A magnetic reader measures a tug's steering angle from a ring on the steering spindle, and it needs a fixed support. From the spindle's axis and the deck's top face: the 63 mm ring starts 88 mm up, and the reader's flat base must lie at that same height. Its two M3 screws are 49 mm out to the right and 28 mm apart; they are 16 mm long and pass through 10 mm of reader. Below it turn a chain wheel with its chain, out to 71 mm radius and up to 74 mm, screw heads up to 76 mm, and a nut of 26 mm radius up to 85 mm. The chain leaves to the rear. The deck offers two M6 threads 118 mm out, 24 mm apart. The reader weighs 40 g. One per tug, 120 a year.

The support must reach over a moving chain and hold a light reader at a set height. A strip folded twice does that: a foot on the deck, an upright and an arm back towards the spindle. I use 3 mm S235, cut by laser, folded and zinc plated.

The upright's inner face stands 95 mm out, which leaves 24 mm to the chain. The arm's top is at 88 mm and its underside at 85, so it passes 9 mm above the screw heads. It ends 36 mm from the axis, 10 mm short of the nut.

The strip is 46 mm wide, enough for both pairs of screws and stiff against twisting. The M3 holes are tapped straight into the arm; the screws reach through its 3 mm and end well above the chain wheel. The foot's 6.6 mm holes leave the bracket a little play, so the reader can be set to the ring before the bolts are tightened.

The part in CadQuery (millimetres):

```python
"""Encoder bracket."""

import cadquery as cq

SHEET = 3
BEND_R = {SHEET: 3.5}
CLEAR = {6: 6.6}  # ISO 273 clearance holes
DECK_Z = 440
RING_Z = 528
READER_R, READER_PITCH, BRACKET_X, BRACKET_BOLTS = 49, 28, 95, [(118, -12), (118, 12)]
SIDES = (-1, 1)

top = RING_Z - DECK_Z
web = BRACKET_X + SHEET
r = BEND_R[SHEET]
outer_r = r + SHEET

bracket = (
    cq.Workplane("XZ")
    .moveTo(BRACKET_X + 36, SHEET)
    .lineTo(web + r, SHEET)
    .tangentArcPoint((web, SHEET + r), relative=False)
    .lineTo(web, top - outer_r)
    .tangentArcPoint((web - outer_r, top), relative=False)
    .lineTo(36, top)
    .lineTo(36, top - SHEET)
    .lineTo(BRACKET_X - r, top - SHEET)
    .tangentArcPoint((BRACKET_X, top - SHEET - r), relative=False)
    .lineTo(BRACKET_X, outer_r)
    .tangentArcPoint((BRACKET_X + outer_r, 0), relative=False)
    .lineTo(BRACKET_X + 36, 0)
    .close()
    .extrude(23, both=True)
)
bracket = (
    bracket.copyWorkplane(cq.Workplane("XY", origin=(0, 0, top)))
    .pushPoints(BRACKET_BOLTS)
    .hole(CLEAR[6])
)
bracket = (
    bracket.copyWorkplane(cq.Workplane("XY", origin=(0, 0, top)))
    .pushPoints([(READER_R, k * READER_PITCH / 2) for k in SIDES])
    .hole(3)  # M3
)

result = bracket
```
